The rear half of a split tube furnace needs an outer skin that stays below 70 °C round a hot liner of 126 mm radius, with at least 20 mm of fan-blown air between; 30 are needed a year. From the tube's axis and mid-height, end caps fitted to its outline lie 400 mm apart; a carriage at 149 mm behind carries the 200 N furnace by M6 screws 78 mm to either side, at -81.5 and +68.5 mm; on the right, M5 hinge screws sit 18 mm behind the parting plane at ±112 and ±148 mm, and terminals 58 to 122 mm behind it must be reached over ±108 mm; on the left, M4 latch screws sit 14 mm behind it at ±121 and ±135 mm. The back takes a 60 mm fan with a 57 mm bore, 119 mm to the left at mid-height, and M16 and M20 cable glands at lower right, while posts inside back the carriage, hinge and latch screws.

A skin with air behind it and posts to carry the screws can be thin. It is one U of 1.5 mm DC01, laser-cut with all its openings, rolled at two corners and powder coated.

- **Size:** 338 mm wide, with its back 149 mm behind the axis. That leaves 147.5 - 126 = 21.5 mm of air at the back and 41.5 mm at the sides, where posts and terminals stand.
- **Front edges:** they stop 0.5 mm short of the parting plane, so the two halves' skins do not meet.
- **Fan opening:** the 57 mm circle is trimmed to 48 mm wide. Its edge then lies 6 mm from the rolled corner; the full circle would come within 1.5 mm.
- **Side window:** 64 x 216 mm, so terminals are reached without taking out the lining.
- **Carriage holes:** the sheet is clamped flat between posts and carriage, so the furnace's weight does not bend it.

CAD program (build123d, mm):

```python
"""Rear shell."""

import math
from build123d import *

RIGHT, LEFT, BACK, FRONT, UP, DOWN = (Vector(v) for v in ((1, 0, 0), (-1, 0, 0), (0, 1, 0), (0, -1, 0), (0, 0, 1), (0, 0, -1)))
CUT, SIDES = Mode.SUBTRACT, (-1, 1)
GAP = 0.5
WING_X = 78
WING_SCREWS = (1130, 1280)
FURNACE_Z = 1010
FURNACE_H = 403
SHELL_X = 169
SHELL_Y = 149
SHELL_R = 20
SHELL_T = 1.5
FURNACE_MID, INSIDE_H = FURNACE_Z + FURNACE_H / 2, FURNACE_H - 2 * SHELL_T
BLOWER_AT = Vector(-119, SHELL_Y, 0)
BLOWER = 60
BLOWER_BORE = 57
BLOWER_HOLES = 50
BLOWER_CUT = 48
JACK_AT = BLOWER_AT + DOWN * 55
JACK_CUT = (7.1, 7.9)
JUNCTION_AT = BLOWER_AT + (0, -SHELL_T, -100)
LID_Y = (58, 122)
LID_Z = 108
LID_LAP = 8
CLIP_OFF = 13
SHELL_STUD, CLIP_STUD = Vector(SHELL_X - SHELL_T, 103, -140), Vector(SHELL_X - SHELL_T, 48, -130)
HEATER_GLAND, COUPLE_GLAND, COUPLE_STUD = Vector(131, SHELL_Y, 1078), Vector(117, SHELL_Y, 1048), Vector(-52, SHELL_Y - SHELL_T, 1240)
SHELL_GLANDS, GLAND_SIZES = {"heater": HEATER_GLAND, "couple": COUPLE_GLAND}, {"heater": 16, "couple": 20}
GAP_STUD, CORNER_STUD = (Vector(x, SHELL_Y - SHELL_T, COUPLE_GLAND.Z + s * CLIP_OFF) for x, s in ((-10, 1), (-125, -1)))
HINGE_Z = 130
HINGE_HOLE = 18
LATCH_Z = 128
LATCH_HOLES = (14, 7)
CLEAR = {3: 3.4, 4: 4.5, 5: 5.5, 6: 6.6}
CLINCH_D = 6.4
CLINCH_M3_D = 4.2


def at(origin, up=UP, x=None):
    """The place at origin whose z axis points along up."""
    return Location(Plane(origin, x_dir=x, z_dir=up))


def corners(w, h, z=0):
    return [Vector(i * w / 2, j * h / 2, z) for i in SIDES for j in SIDES]


def drill(d, points, way, depth):
    with Locations(*[at(p, way) for p in points]):
        Cylinder(d / 2, depth, align=(Align.CENTER, Align.CENTER, Align.MIN), mode=CUT)


def outline(points):
    """A face through corners (u, v) or (u, v, radius)."""
    face = Face(Wire.make_polygon([p[:2] for p in points]))
    for u, v, radius in (p for p in points if len(p) == 3):
        face = face.fillet_2d(radius, [min(face.vertices(), key=lambda c: math.hypot(c.X - u, c.Y - v))])
    return face


def oblong(us, vs, radius):
    return outline([(us[0], vs[0], radius), (us[1], vs[0], radius), (us[1], vs[1], radius), (us[0], vs[1], radius)])


def folded(points, t, radius=None):
    """The section of a sheet with square bends: one face follows the points, and the metal lies to their left."""
    radius, line = radius or t, [Vector(p) for p in points]
    ways = [(b - a).normalized() for a, b in zip(line, line[1:])]
    near, far = [points[0]], [tuple(line[0] + UP.cross(ways[0]) * t)[:2]]
    for p, a, b in zip(line[1:], ways, ways[1:]):
        left, q = a.cross(b).Z > 0, p + UP.cross(a + b) * t
        near.append((p.X, p.Y, radius + t * left))
        far.append((q.X, q.Y, radius + t * (not left)))
    return outline([*near, points[-1], tuple(line[-1] + UP.cross(ways[-1]) * t)[:2], *far[::-1]])


def prism(face, axis, span, mode=Mode.ADD):
    """Extrudes a face along an axis; its u and v are y, z for "X", x, z for "Y" and x, y for "Z"."""
    plane, way = {"X": (Plane.YZ, RIGHT), "Y": (Plane.XZ, BACK), "Z": (Plane.XY, UP)}[axis]
    extrude(face.moved(Location(way * span[0]) * plane.location), amount=span[1] - span[0], dir=way, mode=mode)


HINGE_SCREWS = [(HINGE_HOLE, i * HINGE_Z + j * HINGE_HOLE) for i in SIDES for j in SIDES]
LATCH_SCREWS = [(LATCH_HOLES[0], i * LATCH_Z + j * LATCH_HOLES[1]) for i in SIDES for j in SIDES]
LID_SCREWS = [(sum(LID_Y) / 2, s * (LID_Z + LID_LAP)) for s in SIDES]
BLOWER_SCREWS = [BLOWER_AT + (p.X, 0, p.Y) for p in corners(BLOWER_HOLES, BLOWER_HOLES)]


def shell():
    line = [(SHELL_X, GAP), (SHELL_X, SHELL_Y), (-SHELL_X, SHELL_Y), (-SHELL_X, GAP)]
    prism(folded(line, SHELL_T, SHELL_R - SHELL_T), "Z", (-INSIDE_H / 2, INSIDE_H / 2))
    drill(CLEAR[5], [(SHELL_X, y, z) for y, z in HINGE_SCREWS], LEFT, SHELL_T)
    drill(CLEAR[4], [(-SHELL_X, y, z) for y, z in LATCH_SCREWS], RIGHT, SHELL_T)
    prism(oblong(LID_Y, (-LID_Z, LID_Z), 5), "X", (SHELL_X - SHELL_T, SHELL_X), CUT)  # reaches the coils' terminals and the zones' couples
    drill(CLINCH_D, [(SHELL_X, y, z) for y, z in LID_SCREWS], LEFT, SHELL_T)
    drill(5, [SHELL_STUD, CLIP_STUD], RIGHT, SHELL_T)


with BuildPart() as piece:
    shell()
    drill(5, [stud + DOWN * FURNACE_MID for stud in (COUPLE_STUD, GAP_STUD, CORNER_STUD)], BACK, SHELL_T)
    for name, gland in SHELL_GLANDS.items():
        drill(GLAND_SIZES[name] + 0.2, [gland + DOWN * FURNACE_MID], FRONT, SHELL_T)
    drill(CLEAR[6], [(s * WING_X, SHELL_Y, z - FURNACE_MID) for s in SIDES for z in WING_SCREWS], FRONT, SHELL_T)
    with BuildSketch(Plane(BLOWER_AT, x_dir=RIGHT, z_dir=FRONT)):  # the fan's opening keeps clear of the rolled corner
        Circle(BLOWER_BORE / 2)
        Rectangle(BLOWER_CUT, BLOWER, mode=Mode.INTERSECT)
    with BuildSketch(Plane(JACK_AT, x_dir=RIGHT, z_dir=FRONT)):
        Rectangle(*JACK_CUT)
    extrude(amount=SHELL_T, mode=CUT)
    drill(CLINCH_M3_D, [*BLOWER_SCREWS, JUNCTION_AT + BACK * SHELL_T], FRONT, SHELL_T)

result = piece.part
```
